This is the fixed foot of a floor-standing robot arm that carries 150 kg at 3.1 m; it passes up to 30 kN m of tilting moment, 9.8 kN m of drive torque and an 84 kN end-stop push to a floor plate with eight M24 studs, in four pairs 15° apart on a 924 mm circle, and two 20 mm pins on that circle. Measured up from the floor, the turning joint's gear unit rests at 180 mm on a 330 mm pilot 8 mm high, with sixteen M16 threads on a 270 mm circle facing down and a 65 mm cable tube in its middle; a stop block 64 mm wide and 44 mm high slides below 310 mm on a 308 mm radius, over 111° with its buffers, and the column's cover turns at 348 mm. The block's track is centred behind the axis, under a keeper plate on eighteen M10 screws. A cable coil of 330 mm radius lies under the joint, above a tray that four M6 screws hold at 16 mm, and its fixed end is clamped at 92 mm. The joint's oil drains beside the cable tube and through a hose to a valve in the foot's wall. A connection box bolts on 440 mm behind the axis with four M8 screws, 320 × 164 mm apart and centred 150 mm up, and 400 feet a year go into wet, dusty halls.

The foot needs two rooms, one for the cable coil and one for the gear unit, with a stiff floor between them. That suits a ductile iron sand casting with cores, at a volume that repays a pattern.

The outside is a cone on a wide rim, with walls of about 12 mm. The web between the rooms thickens from 17 mm at the wall to 33 mm at the hub, where the tilting moment enters. The gear unit's screws come from below through a 30 mm seat.

Each pair of studs passes through a solid pad 45 mm thick, set in a pocket of the rim. The worst stud sees about 30 kN m × 0.462 m / 0.854 m² = 16 kN.

The stop block's track is a trough, milled to width. Its end walls are about 24 mm thick and take a pressure of 84 kN / (64 × 44 mm) = 30 MPa. Held at both sides, they bend with about 30 MPa × (64 mm)² / (2 × (24 mm)²) = 107 MPa, well under the 250 MPa or so at which ductile iron yields. Without a drain, water that gets in under the column's cover would stand up to 44 mm deep round the stop block and its buffers. So two 10 mm holes go through the trough's 14 mm floor, 27° to either side of its middle: they lie just clear of the buffers, the block never covers both, and the water falls onto the web, which has drains of its own. The sole and all seats are milled, and the connection box has a flat face over a window.

The part in FreeCAD (millimetres):

```python
"""Base frame."""

import math

import FreeCAD as App
import Part
from FreeCAD import Vector

WAYS = {"+X": (1, 0, 0), "-X": (-1, 0, 0), "+Y": (0, 1, 0), "-Y": (0, -1, 0), "+Z": (0, 0, 1), "-Z": (0, 0, -1)}
PITCH = {3: 0.5, 4: 0.7, 5: 0.8, 6: 1, 8: 1.25, 10: 1.5, 12: 1.75, 16: 2, 20: 2.5}  # ISO 261 coarse
CLEAR = {3: 3.4, 4: 4.5, 5: 5.5, 6: 6.6, 8: 9, 10: 11, 12: 13.5, 16: 17.5, 20: 22}  # ISO 273 medium


class Holes:
    """Like holes in one face. head: a counterbore's diameter and depth; sink: a countersink's diameter; pitch: a tapped hole's; point: the drill's angle."""

    def __init__(self, face, spots, d, depth, blind=False, head=(0, 0), sink=0, pitch=0, point=140):
        self.face, self.spots, self.d, self.depth = face, spots, d, depth
        self.blind, self.head, self.sink, self.pitch, self.point = blind, head, sink, pitch, point


class Seat:
    """A round recess with a flat floor and a lead-in chamfer."""

    def __init__(self, face, d, depth, lead=0.8):
        self.face, self.d, self.depth, self.lead = face, d, depth, lead


def facing(way, x=0, y=0, z=0):
    x_dir = Vector(0, 1, 0) if "X" in way else Vector(1, 0, 0)
    z_dir = Vector(*WAYS[way])
    return App.Placement(Vector(x, y, z), App.Rotation(x_dir, z_dir.cross(x_dir), z_dir, "ZXY"))


def upright(angle, z=0):
    """The horizontal plane at height z, with its x axis turned to an angle."""
    return App.Placement(Vector(0, 0, z), App.Rotation(Vector(0, 0, 1), angle))


def at_spot(face, spot):
    return face * App.Placement(Vector(spot[0], spot[1], 0), App.Rotation())


def polar(r, angle):
    return r * math.cos(math.radians(angle)), r * math.sin(math.radians(angle))


def corners(u, v):
    return [(u, v), (-u, v), (-u, -v), (u, -v)]


def oblong(u0, u1, v0, v1, r=0):
    return [(u0, v0, r), (u1, v0, r), (u1, v1, r), (u0, v1, r)]


def tapped(face, spots, size, depth):
    return Holes(face, spots, size, depth, blind=True, pitch=PITCH[size])


def notched(face):
    """The 90 degree notch that the pin of a zeroing gauge drops into."""
    return Holes(face, [(0, 0)], 2, 3, blind=True, sink=6)


CENTRE = [(0, 0)]
DOWEL_D = 10
DOWEL_DEPTH = 11
DOWEL_SLOT = (DOWEL_D + 3, DOWEL_D + 0.1)  # a reducer's pilot centres its output, and its dowel only clocks it, in a radial slot
PLUG_M = 10
LARGE_PLUG_M = 16
A1_RANGE = (-185, 185)
OVERRUN = 1.5
R1_LENGTH, R1_OUT_D, R1_PILOT = 150, 330, 8
R1_OUT_COUNT, R1_OUT_CIRCLE, R1_OUT_SIZE = 16, 270, 16
TUBE_SEAL = (65, 80, 8)
TRUNK_CLAMP_CENTRES = 40
FOOT_R, RIM_R, RIM_Z, CONE_R, COLLAR_R, BASE_H, BASE_WALL = 495, 486, 115, 433, 385, 338, 12
SOLE_R, PAD_Z, PAD_HALF, NOTCH_HALF, RIM_BLEND, PAD_ANGLES = 455, 45, 100, 30, 16, (45, 135, 225, 315)
A1_FACE = 330  # the reducer's case against the column
A1_SEAT = A1_FACE - R1_LENGTH
BASE_FLOOR, WEB_LOW, WEB_TOP, WEB_ROOT_TOP = A1_SEAT - 30, 161, 178, 183  # the web thickens from 17 at the wall to 33 at the hub
BOX_BACK = 440
BOX_Z = 150
FLOOR_HOLES = Holes(facing("+Z", z=PAD_Z), [polar(462, a + s) for a in PAD_ANGLES for s in (-7.5, 7.5)], 26, PAD_Z, head=(46, 2))  # M24
LOCATING_HOLES = Holes(facing("+Z", z=PAD_Z), [polar(462, a) for a in PAD_ANGLES[::2]], 20, PAD_Z)
BASE_DRAINS = Holes(facing("+Z", z=WEB_ROOT_TOP), [polar(300, a) for a in (20, 160, 225, 315)], 10, WEB_ROOT_TOP - BASE_FLOOR)
BASE_SEAT = Seat(facing("+Z", z=A1_SEAT + R1_PILOT), R1_OUT_D, R1_PILOT)
BASE_TUBE_SEAT = Seat(facing("+Z", z=A1_SEAT), TUBE_SEAL[0], 24)
BASE_WAY = Seat(facing("-Z", z=BASE_FLOOR), 56, 6)
BASE_BOLTS = Holes(facing("-Z", z=BASE_FLOOR), [polar(R1_OUT_CIRCLE / 2, (k + 0.5) * 360 / R1_OUT_COUNT) for k in range(R1_OUT_COUNT)],
                   CLEAR[R1_OUT_SIZE], A1_SEAT - BASE_FLOOR)
BASE_DOWEL = facing("+Z", R1_OUT_CIRCLE / 2, 0, A1_SEAT)
TRUNK_Z, TRUNK_POST = 92, 30  # the height of the coil's cable in its clamp, and how far the clamp's post hangs below it
BASE_CLAMP = tapped(facing("+Y", -115, 279, TRUNK_Z), [(0, -TRUNK_CLAMP_CENTRES / 2), (0, TRUNK_CLAMP_CENTRES / 2)], 6, 16)
BASE_SUMP = Seat(facing("+Z", -52, 0, A1_SEAT), 32, 4, 0)
BASE_OIL_PORT = Holes(facing("-Z", -56, 0, BASE_FLOOR), CENTRE, PLUG_M, A1_SEAT - BASE_SUMP.depth - BASE_FLOOR)
ELBOW_FITTING = 14
BASE_DRAIN_PORT = Holes(facing("-X", -CONE_R + 3, 0, BASE_FLOOR - ELBOW_FITTING / 2), CENTRE, LARGE_PLUG_M, 20)
DRAG_R = 308
DRAG_W = 64
DRAG_H = 44
DRAG_PLAY = 0.3
KEEPER_W = 124
KEEPER_M = 10
SHELF_T = 30
TROUGH_WALL = 12
TROUGH_FLOOR = 14
DRAG_NOSE_ANGLE = 9
DRAG_HALF = 14
DRAG_BUFFER_HALF = 13
DRAG_TRAVEL = A1_RANGE[1] + OVERRUN + DRAG_NOSE_ANGLE - 180
TRACK_TOP, TRACK_HALF = 310, DRAG_TRAVEL + DRAG_HALF + 2 * DRAG_BUFFER_HALF
TRACK_SHELF, TRACK_TROUGH = (DRAG_R + 25, KEEPER_W + 50, TRACK_HALF + 6, 12), (DRAG_R, DRAG_W + 2 * TROUGH_WALL, TRACK_HALF + 4.5, 16)
TRACK_GROOVE = (DRAG_R, DRAG_W + DRAG_PLAY, TRACK_HALF, 10)
TRACK_HOLES = tapped(facing("+Z", z=TRACK_TOP), [polar(DRAG_R + v, 90 + a) for a in range(-48, 49, 12) for v in (-44, 44)], KEEPER_M, 21)
TRACK_DRAINS = Holes(facing("+Z", z=TRACK_TOP - DRAG_H), [polar(DRAG_R, 90 + a) for a in (-27, 27)], 10, TROUGH_FLOOR)  # beside the buffers; the stop never covers both
TRAY_R = 415
TRAY_Z = 16
BASE_TRAY_HOLES = tapped(facing("-Z", z=TRAY_Z), [polar(TRAY_R - 10, a) for a in PAD_ANGLES], 6, 12)
A1_GAUGE_AT = polar(COLLAR_R - BASE_WALL / 2, 215)
BASE_NOTCH = notched(facing("+Z", *A1_GAUGE_AT, BASE_H))
COLLAR_HOOD, COLLAR_HOOD_HALF = [(350, 250), (BOX_BACK - 14, 250), (BOX_BACK - 14, 262, 4), (392, 280, 6), (350, 280)], 160  # the sloped step over the box's collar
BASE_BOX_HOLES = tapped(facing("+Y", y=BOX_BACK, z=BOX_Z), corners(160, 82), 8, 20)
WINDOW_HALF = 140
BOX_WINDOW = oblong(-WINDOW_HALF, WINDOW_HALF, -6, 98, 15)


def outline(points):
    """A face through corners (u, v) or (u, v, radius)."""
    bends = []
    for before, p, after in zip([points[-1], *points[:-1]], points, [*points[1:], points[0]]):
        corner = Vector(p[0], p[1], 0)
        if len(p) < 3 or not p[2]:
            bends.append([corner])
            continue
        a = (Vector(before[0], before[1], 0) - corner).normalize()
        b = (Vector(after[0], after[1], 0) - corner).normalize()
        half = a.getAngle(b) / 2
        reach = p[2] / math.tan(half)
        middle = corner + (a + b).normalize() * (p[2] / math.sin(half) - p[2])
        bends.append([corner + a * reach, middle, corner + b * reach])
    edges = []
    for bend, following in zip(bends, bends[1:] + bends[:1]):
        if len(bend) == 3:
            edges.append(Part.Arc(*bend).toShape())
        edges.append(Part.makeLine(bend[-1], following[0]))
    return Part.Face(Part.Wire(edges))


def prism(shape, on, height):
    face = outline(shape) if isinstance(shape, list) else shape
    return face.extrude(Vector(0, 0, height)).transformed(on.toMatrix())


def turned(section, angle=360):
    """Revolves a section of (radius, height) about the z axis."""
    face = outline(section)
    face.rotate(Vector(0, 0, 0), Vector(1, 0, 0), 90)
    return face.revolve(Vector(0, 0, 0), Vector(0, 0, 1), angle)


def pilot(holes):
    """The diameter and depth of the drill that goes before a tap."""
    if holes.pitch:
        return round(holes.d - holes.pitch, 1), holes.depth + 2.5 * holes.pitch
    return holes.d, holes.depth


def hole_shape(h):
    r = h.d / 2
    if h.head[1]:
        mouth = [(h.head[0] / 2, 0), (h.head[0] / 2, -h.head[1]), (r, -h.head[1])]
    elif h.sink:
        mouth = [(h.sink / 2, 0), (r, r - h.sink / 2)]
    else:
        mouth = [(r, 0)]
    floor = [(0, -h.depth)]
    if h.blind:
        core, deep = pilot(h)
        floor = [(core / 2, -h.depth), (core / 2, -deep)] if h.pitch else []
        floor.append((0, -deep - core / 2 * math.tan(math.radians(90 - h.point / 2))))
    return turned([(0, 0), *mouth, (r, -h.depth), *floor])


def drill(part, *patterns):
    tools = []
    for h in patterns:
        shape = hole_shape(h)
        tools += [shape.transformed(at_spot(h.face, spot).toMatrix()) for spot in h.spots]
    return part.cut(tools)


def seat_shape(s):
    mouth = [(s.d / 2 + s.lead, 0), (s.d / 2, -s.lead)] if s.lead else [(s.d / 2, 0)]
    return turned([(0, 0), *mouth, (s.d / 2, -s.depth), (0, -s.depth)]).transformed(s.face.toMatrix())


def bore(part, *seats):
    return part.cut([seat_shape(seat) for seat in seats])


def slot(length, width):
    r, c = width / 2, (length - width) / 2
    return Part.Face(Part.Wire([
        Part.makeLine(Vector(-c, -r, 0), Vector(c, -r, 0)),
        Part.Arc(Vector(c, -r, 0), Vector(c + r, 0, 0), Vector(c, r, 0)).toShape(),
        Part.makeLine(Vector(c, r, 0), Vector(-c, r, 0)),
        Part.Arc(Vector(-c, r, 0), Vector(-c - r, 0, 0), Vector(-c, -r, 0)).toShape(),
    ]))


def sector(r, width, half, corner, depth):
    """A stretch of a ring about the origin, even about the y axis, down from the top of the track."""
    ring = turned(oblong(r - width / 2, r + width / 2, -depth, 0), 2 * half)
    ring = ring.makeFillet(corner, [e for e in ring.Edges if e.BoundBox.ZLength > depth / 2])
    return ring.transformed(upright(90 - half, TRACK_TOP).toMatrix())


def rim_pocket(half, back, far, blend, z):
    """The wire of a pocket that is open outwards, with a round back and blended inner corners."""
    y = half - blend
    x = math.sqrt((back + blend) ** 2 - y ** 2)
    centre = Vector(x, y, z)
    inward = Vector(-x, -y, 0).normalize()
    end = centre + inward * blend
    middle = centre + (inward + Vector(0, 1, 0)).normalize() * blend
    start = Vector(x, half, z)

    def other(p):
        return Vector(p.x, -p.y, p.z)

    return Part.Wire([
        Part.makeLine(Vector(far, -half, z), Vector(far, half, z)),
        Part.makeLine(Vector(far, half, z), start),
        Part.Arc(start, middle, end).toShape(),
        Part.Arc(end, Vector(back, 0, z), other(end)).toShape(),
        Part.Arc(other(end), other(middle), other(start)).toShape(),
        Part.makeLine(other(start), Vector(far, -half, z)),
    ])


def rim_recesses(grow):
    """The four bolt pockets, the front notch and the box's step in the rim, each larger by grow."""
    recesses = []
    height = 110
    draft = height * math.tan(math.radians(2))
    for angle, half in [*((a, PAD_HALF) for a in PAD_ANGLES), (270, NOTCH_HALF)]:
        low = rim_pocket(half + grow, CONE_R + 4 - grow, 520, RIM_BLEND, 0)
        high = rim_pocket(half + grow + draft, CONE_R + 4 - grow - draft, 520 + draft, RIM_BLEND + draft, height)
        pocket = Part.makeLoft([low, high], True, True)
        recesses.append(pocket.transformed(upright(angle, -1 if grow else PAD_Z).toMatrix()))
    recesses.append(prism(oblong(-300, 300, BOX_BACK - grow, 520), upright(0, -1 if grow else PAD_Z - 8), 105))
    return recesses


def base_skin():
    skin = turned([(0, 0), (FOOT_R, 0), (RIM_R, RIM_Z, 6), (CONE_R, RIM_Z, RIM_BLEND), (COLLAR_R, BASE_H), (0, BASE_H)])
    skin = skin.cut(rim_recesses(0))
    collar = prism([(-184, 108), (-178, -102, 20), (178, -102, 20), (184, 108)], BASE_BOX_HOLES.face, -100)  # collar for the box
    hood = prism(COLLAR_HOOD, facing("+X", -COLLAR_HOOD_HALF), 2 * COLLAR_HOOD_HALF)
    return skin.fuse(collar).fuse(hood).removeSplitter()


def base_rooms():
    """The room under the web and the room over it."""
    under = turned([(0, 0), (SOLE_R, 0), (SOLE_R, 16), (FOOT_R - 14, 22, 6), (RIM_R - 11, RIM_Z - 13, 6), (CONE_R - 10, RIM_Z - 13),
                    (CONE_R - 23, WEB_LOW, 6), (215, BASE_FLOOR), (0, BASE_FLOOR)])
    under = under.cut(rim_recesses(BASE_WALL + 2))
    for angle in PAD_ANGLES:
        under = under.cut(prism(oblong(TRAY_R - 21, CONE_R, -11, 11, 8), upright(angle, TRAY_Z), 22))
    under = under.cut(prism(oblong(-16, 16, TRUNK_Z - WEB_TOP, TRUNK_POST, 6), BASE_CLAMP.face, -24))
    over = turned([(0, A1_SEAT + R1_PILOT), (185, A1_SEAT + R1_PILOT), (205, WEB_ROOT_TOP, 40), (CONE_R - 26, WEB_TOP, 10),
                   (COLLAR_R - BASE_WALL, BASE_H), (0, BASE_H)])
    over = over.cut(sector(*TRACK_SHELF, SHELF_T))
    over = over.cut(sector(*TRACK_TROUGH, DRAG_H + TROUGH_FLOOR))
    return under.removeSplitter(), over.removeSplitter()


def base_window():
    window = prism(oblong(-WINDOW_HALF, WINDOW_HALF, -88, 92, 15), BASE_BOX_HOLES.face, -90)
    window = window.cut(turned([(0, 0), (CONE_R + 1, 0), (CONE_R + 1, RIM_Z), (COLLAR_R + 1, BASE_H), (0, BASE_H)]))
    window = window.cut(prism(oblong(-150, 150, 30, 100), BASE_BOX_HOLES.face, -90))
    return window.fuse(prism(BOX_WINDOW, BASE_BOX_HOLES.face, -60)).removeSplitter()


base = base_skin()
for room in base_rooms():
    base = base.cut(room)
base = base.cut(base_window()).removeSplitter()
base = base.cut(sector(*TRACK_GROOVE, DRAG_H))
base = bore(base, BASE_SEAT, BASE_TUBE_SEAT, BASE_WAY, BASE_SUMP)
base = base.cut(prism(slot(*DOWEL_SLOT), BASE_DOWEL, -DOWEL_DEPTH))
base = drill(base, FLOOR_HOLES, LOCATING_HOLES, BASE_DRAINS, BASE_BOLTS, BASE_CLAMP, BASE_BOX_HOLES)
base = drill(base, BASE_OIL_PORT, BASE_DRAIN_PORT, TRACK_HOLES, TRACK_DRAINS, BASE_TRAY_HOLES, BASE_NOTCH)

result = base.removeSplitter()
Part.show(result)
```
